The outer end of a small motor housing on a camera gimbal needs a cover that keeps out dust and hides the screws, and that comes off for service without tools. The housing's end is flat and 31 mm across. Four countersunk M2 screws lie flush in it on a 16 mm circle, and a 7 mm hole, 3.5 mm deep, opens on the motor at its centre; nothing may touch the motor. The cover carries no load beyond handling and is used outdoors in dry weather. 120 are needed a year.

With flush screws and a flat end face, a plain disc held by double-sided tape is enough, and it peels off for service. Screws or snaps would need room in the housing for no gain.

The disc is 31 mm across, to end level with the housing, and 1 mm thick. Its outer edge is rounded by 0.6 mm, so it offers no corner to catch on. A pilot 6.6 mm across centres it in the 7 mm hole, with the 0.4 mm of play that a sintered part needs. The pilot is 1.5 mm long and stops 2 mm short of the motor. It is sintered in PA12, which needs no tool for so small a part.

CAD program (CadQuery, mm):

```python
"""Drum cap."""

import cadquery as cq

PRINT_PLAY = 0.4  # of a seat in sintered nylon, which strays by 0.25
HOLLOW_D = 6
DRUM_FLOOR = 2  # only sets the pilot's length; the housing's hole is 3.5 deep
TILT_DRUM_D = 31
TILT_CAP_T = 1

cap = (
    cq.Workplane("XY")
    .circle(TILT_DRUM_D / 2)
    .extrude(TILT_CAP_T)
    .faces(">Z")
    .edges()
    .fillet(0.6)
    .faces("<Z")
    .workplane()
    .circle((HOLLOW_D + 1 - PRINT_PLAY) / 2)
    .extrude(DRUM_FLOOR - 0.5)  # pilot
)

result = cap
```
